The head of a toy robot stands on a slowly turning gear, and this piece joins the two. Datum: the gear's top face on its axis; x to the side, y to the back, z up.

The gear has four holes, 2.2 mm wide and 5 mm through, in a 10 mm square turned 19.5° clockwise from x and y. The neck should start 1 to 2 mm above the gear. It has a socket 9.4 mm square, 19.7 mm deep, which narrows by 0.6° a side. A slot 2.8 mm wide and 4.8 mm high crosses its 13 mm wide base along x. In its back wall, 2.3 mm above its lower end, is a 2 mm hole for a catch.

If a child holds the head, 0.57 N m passes through. Both joints are pressed and pulled apart by hand. 60,000 a year.

A solid 9.4 mm block would sink as it cools, so a cross of two 2.6 mm blades fills the socket instead. It is 12 mm high, 9.44 mm across at its foot for a light press, and has the socket's own 0.6° taper.

The torque goes through a longer blade in the slot, 13 mm long and 4.7 mm high. It bears on the neck's base at a lever of about 5.6 mm: 570/11.2 = 51 N on each side, over 8.5 mm², or 6 MPa.

A pip 0.22 mm high clicks into the hole at the back. Below a 28 mm flange, 1.3 mm thick, four springy pegs stand on the turned square. A peg lies against only one side of its hole, so two of the four take nearly all the torque, one pair for each way of turning: 570/(2 × 7.07) = 40 N each. Over a root of 2.6 mm² that is 15 MPa in shear, where ABS bears about 25, but the peg also bends. With the load about 1 mm below the flange, 40 N mm on a section modulus of 0.72 mm³ makes 56 MPa, and ABS yields at about 45. As drawn, the pegs are too weak for a held head. Each must be fully round, to fill its hole, for the first 1 mm below the flange. Then all four bear either way, with 570/(4 × 7.07) = 20 N each, and 20 N mm on 1.2 mm³ makes 17 MPa. The 4.5 mm left to spring, 1.8 mm thick, strains by 1.5 × 1.8 × 0.3/4.5² = 4% as a 0.3 mm barb passes, which ABS stands. The pegs still hold and release as before. Their barbs have 30° ramps and let go by hand.

It is moulded in ABS, and two slides form the barbs and the pip.

The part in CadQuery (millimetres):

```python
"""Neck foot."""

from math import radians, tan
import cadquery as cq

CELL = 10  # hole grid
FIT_DRAFT = 0.6
GRIP = 0.02
PIP_R, PIP_H, PIP_FOOT = 0.55, 0.22, 1.15
BARB, BARB_RETURN, BARB_LAND = 0.3, 30, 0.15  # pegs spring back behind their holes, and a ramp lets them go when they are pulled
EDGE = 0.4
PEG_HOLE = 2.2
HOLE_DEPTH = 5
PEG_L, PEG_BACK, PEG_W, PEG_TAPER = 6.6, 0.7, 1.5, 1.2  # a peg is flatter than its hole, so that it can give
FLANGE = 28
FOOT_T, FOOT_BLADE, FOOT_H, FOOT_CLOCK = 1.3, 2.6, 12, -19.5
SPIGOT, SPIGOT_H, SOCKET = 13, 4.7, 9.4
FOOT_CLICK = 2.3
FOUR_PEGS = [(x, y) for x in (CELL / 2, -CELL / 2) for y in (CELL / 2, -CELL / 2)]


def turned(*points):
    """A solid of revolution about z through (radius, z) points."""
    return cq.Workplane("XZ").polyline(points).close().revolve(360, (0, 0, 0), (0, 1, 0))


def lean(height, draft=FIT_DRAFT):
    return height * tan(radians(draft))


def pip():
    """A low cone, proud of z = 0."""
    return turned((0, -0.08), (PIP_FOOT, -0.08), (PIP_R, PIP_H), (0, PIP_H))


def ramp(rise, slope=BARB_RETURN):
    """The length over which a barb's back rises so far."""
    return rise / tan(radians(slope))


def peg(slope):
    """A springy finger below z = 0 that lies against the +x side of its hole, with its barb behind the hole's end"""
    r, crest = PEG_HOLE / 2, HOLE_DEPTH + ramp(BARB, slope)
    blank = turned((0, 0), (r + lean(HOLE_DEPTH), 0), (r, -HOLE_DEPTH), (r + BARB, -crest), (r + BARB, -crest - BARB_LAND), (r - 0.15, -PEG_L), (0, -PEG_L))
    tip_back = PEG_BACK - BARB
    finger = (
        cq.Workplane("XY")
        .moveTo((PEG_HOLE - PEG_BACK) / 2, 0)
        .rect(PEG_HOLE + PEG_BACK, PEG_W)
        .workplane(offset=-PEG_L, origin=(0, 0, 0))
        .moveTo((PEG_HOLE - tip_back) / 2, 0)
        .rect(PEG_HOLE + tip_back, PEG_TAPER)
        .loft()
    )
    return finger.intersect(blank)


def pegs(spots, way=0, clock=0, slope=BARB_RETURN):
    """Pegs on a hole grid that is turned by clock, with their barbs outward along the direction way."""
    one, ahead = peg(slope), cq.Plane.XY().rotated((0, 0, way)).xDir
    grid = cq.Plane.XY().rotated((0, 0, clock))
    middles = [grid.toWorldCoords(spot) for spot in spots]
    return [
        one.rotate((0, 0, 0), (0, 0, 1), way if middle.dot(ahead) > 0 else way + 180).translate(middle)
        for middle in middles
    ]


def flange(thickness):
    return turned((0, 0), (FLANGE / 2, 0), (FLANGE / 2, thickness - EDGE), (FLANGE / 2 - EDGE, thickness), (0, thickness))


def make_neck_foot():
    cross = (
        cq.Sketch()
        .rect(SOCKET + 2 * GRIP, FOOT_BLADE)
        .rect(FOOT_BLADE, SOCKET + 2 * GRIP)
        .clean()
    )
    post = (
        cq.Workplane("XY", origin=(0, 0, FOOT_T))
        .placeSketch(cross)
        .extrude(FOOT_H, taper=FIT_DRAFT)
        .faces(">Z")
        .edges()
        .chamfer(EDGE)
    )
    # the blade that clocks the neck
    blade = (
        cq.Workplane("XY", origin=(0, 0, FOOT_T))
        .rect(SPIGOT, FOOT_BLADE)
        .extrude(SPIGOT_H, taper=FIT_DRAFT)
    )
    # at the back of the neck
    catch = (
        pip()
        .rotate((0, 0, 0), (1, 0, 0), -90)
        .translate((0, SOCKET / 2 - lean(FOOT_CLICK), FOOT_T + FOOT_CLICK))
    )
    part = flange(FOOT_T).union(post).union(blade).union(catch)
    for pin in pegs(FOUR_PEGS, 90, FOOT_CLOCK):
        part = part.union(pin)
    return part


result = make_neck_foot()
```
